Glue drips from needles above a robot's moving table. A fixed cover must keep it off the rails below, while the table's carriage reaches round the cover's edges.

Heights are measured down from the table's underside.

- The carriage is a channel: inner faces 134 mm apart, floor at 18 mm. It runs along nearly the whole cover and must not touch it.
- The rails' outer edges are 81 mm apart, centred under the cover.
- Two end supports, 126.4 wide and 12 long, have their tops at 5.5 mm. Their centres are 591 mm apart.
- Each support has M3 threads 40 mm either side of the middle.
- Nothing may support the cover between them.
- A hand may press on the middle with 50 N.
- It is wiped with solvent and comes off for service.
- 300 a year.

A flat 1.5 mm sheet over this span would sag about 3 mm under its own weight. Turning down a 12 mm skirt on each side raises the section's stiffness from 37 to about 1,300 mm⁴, and the sag falls to 0.1 mm. A 50 N hand then bends it 50 × 591³ / (48 × 210,000 × 1,300) = 0.8 mm.

The skirts also carry drips past the rails' edges. At 130 mm wide, the cover has 2 mm to the carriage on each side, and the skirts end 2 mm above its floor. The top lies 4 mm under the table, which leaves room for low screw heads.

It is 606 mm long, so it overhangs the supports by 1.5 mm at each end. Four M3 screws hold it. DC01, laser cut, bent twice and powder coated, suits a long plain channel without any tooling.

CAD program (CadQuery, mm):

```python
"""Y cover. Its top face is at z = 0, 4 mm under the table's underside, and z points up."""

import cadquery as cq

CLEAR = {3: 3.4, 4: 4.5, 5: 5.5, 6: 6.6, 8: 9}

SHEET, BEND_R = 1.5, 1.5
BED_L = 579
COVER_W, COVER_L, COVER_SKIRT, COVER_END_T = 130, 606, 12, 12

half = COVER_W / 2
outer_r = BEND_R + SHEET
cover = (
    cq.Workplane("XZ")
    .moveTo(half, -COVER_SKIRT)
    .lineTo(half, -outer_r)
    .tangentArcPoint((-outer_r, outer_r))
    .lineTo(-half + outer_r, 0)
    .tangentArcPoint((-outer_r, -outer_r))
    .lineTo(-half, -COVER_SKIRT)
    .lineTo(-half + SHEET, -COVER_SKIRT)
    .lineTo(-half + SHEET, -outer_r)
    .tangentArcPoint((BEND_R, BEND_R))
    .lineTo(half - outer_r, -SHEET)
    .tangentArcPoint((BEND_R, -BEND_R))
    .lineTo(half - SHEET, -COVER_SKIRT)
    .close()
    .extrude(COVER_L / 2, both=True)
)
cover = (
    cover.faces(">Z")
    .workplane(origin=(0, 0, 0))
    .rarray(2 * 40, BED_L + COVER_END_T, 2, 2)
    .hole(CLEAR[3])
)

result = cover
```
